- Joins a wheel's hub tube to its rim on a trailer dolly. Two wheels each, so 60,000 a year.
- Datum: the wheel's axis.
- Hub: a steel tube of 40 mm outside diameter, welded to this part in a jig.
- Rim: this part lies flat on the floor of a drawn steel cup. The floor is flat out to a radius of 44 mm, then curves up.
- Four M8 bolts on a 70 mm circle clamp it to the rim; their washers, 16 mm across, bear on this part.
- It passes on the wheel's load of 1,535 N, and side forces in steering.
- Wet surroundings.

Only the ring round the hub and the four bolt seats do any work, so the outline follows them. A 64 mm disc carries four lobes of 9 mm radius, blended in with 15 mm radii. A full 88 mm disc would fit too, but adds steel between the bolts.

Each lobe holds a whole 16 mm washer and reaches a radius of exactly 44 mm, the edge of the rim's flat floor, so a centred flange doesn't ride up on the curve. The hub's play of 0.5 mm a side in the rim's hole, and the flange's 0.2 mm on the hub, can push a lobe 0.7 mm past that edge. On the curve's 4 mm radius that lifts it by 0.06 mm, which the bolts pull flat. The ring is nearly 12 mm wide between the lobes, and 10.3 mm at its narrowest, beside the bolt holes.

It is 4 mm S355, pierced and then blanked, with rounded corners throughout to suit the die. The centre hole is 40.4 mm, 0.2 mm a side, which slips over the hub and still centres it for welding. The bolt holes are 9 mm.

The model, in OpenSCAD:

```openscad
// Hub flange.

$fn = 96;

WELD_PLAY = 0.2;
HOLE_8 = 9;  // clearance hole for M8 (ISO 273)
RIM_PCD = 70;
RIM_BOLTS = 4;
HUB_D = 40;
HUB_FLANGE_HOLE = HUB_D + 2 * WELD_PLAY;
HUB_FLANGE_D = 64;
HUB_FLANGE_T = 4;
HUB_LOBE_R = 9;
HUB_WAIST_R = 15;

eps = 0.01;

module at_rim_bolts() {
    for (i = [0 : RIM_BOLTS - 1])
        rotate(i * 360 / RIM_BOLTS)
            translate([RIM_PCD / 2, 0])
                children();
}

module outline() {
    // waist arcs that touch both the flange circle and the lobes
    offset(r = -HUB_WAIST_R)
        offset(delta = HUB_WAIST_R)
            union() {
                circle(d = HUB_FLANGE_D);
                at_rim_bolts() circle(r = HUB_LOBE_R);
            }
}

module flange() {
    difference() {
        linear_extrude(HUB_FLANGE_T) outline();

        translate([0, 0, -eps])
            cylinder(d = HUB_FLANGE_HOLE, h = HUB_FLANGE_T + 2 * eps);

        at_rim_bolts()
            translate([0, 0, -eps])
                cylinder(d = HOLE_8, h = HUB_FLANGE_T + 2 * eps);
    }
}

flange();
```
